Wanted: the magnetic needle for a small dry compass used in middle northern latitudes, where the earth's field pulls the north end down.

Take the pivot's point as the datum. The needle is carried by a brass cap whose shoulder is 1 mm below the point. The cap's 2.8 mm shank passes through the needle and is spread to 3.3 mm underneath. The dial's face is 3.5 mm below the point, and the window 1.5 mm above it. The cup's wall is at a radius of 15.2 mm, and the dial's ticks start at 12 mm.

It must turn all round, still swing with the compass 5 degrees off level, and show plainly which end is north. Only the earth's field drives it, so it should be light. Production is 200,000 a year.

The needle must keep its magnetism, so it is stamped from spring-steel strip that comes already hard. It is magnetised lengthwise once the cap is in. White paint and a red north end make it readable.

It is 26 mm long, so both tips reach over the ticks and clear the wall by 1.9 mm or more. The arms taper from 3.4 mm to rounded tips of 0.3 mm radius, which keeps weight near the centre. A 6.6 mm hub leaves 1.85 mm of steel round the 2.9 mm hole, to stand the staking.

The tips are shifted 0.3 mm south: 13.3 mm against 12.7 mm. The heavier south arm works against the field's pull.

At 0.3 mm thick, its underside is 2.2 mm above the dial. A level needle can tilt about 9 degrees, which leaves something for dip.

CAD program (OpenSCAD, mm):

```openscad
// Needle. North end toward -y. Its upper face is z = 0.

$fn = 96;

PIN_PLAY = 0.1;
NEEDLE_L = 26;
NEEDLE_W = 3.4;
NEEDLE_HUB_D = 6.6;
NEEDLE_TIP_R = 0.3;
NEEDLE_T = 0.3;
DIP = 0.3;  // the tips are shifted south, to balance the field's downward pull on the north end
CAP_SHANK_D = 2.8;
FILLET_R = 0.5;

north = DIP - (NEEDLE_L / 2 - NEEDLE_TIP_R);
south = DIP + (NEEDLE_L / 2 - NEEDLE_TIP_R);

module hub() {
    circle(d = NEEDLE_HUB_D);
}

module blade() {
    polygon([
        [NEEDLE_W / 2, 0],
        [NEEDLE_TIP_R, south],
        [-NEEDLE_TIP_R, south],
        [-NEEDLE_W / 2, 0],
        [-NEEDLE_TIP_R, north],
        [NEEDLE_TIP_R, north]
    ]);
}

translate([0, 0, -NEEDLE_T])
    linear_extrude(NEEDLE_T)
        difference() {
            union() {
                // inner corners between hub and blade are rounded
                offset(r = -FILLET_R) offset(delta = FILLET_R) {
                    hub();
                    blade();
                }
                for (y = [north, south])
                    translate([0, y]) circle(r = NEEDLE_TIP_R);
            }
            circle(d = CAP_SHANK_D + PIN_PLAY);
        }
```
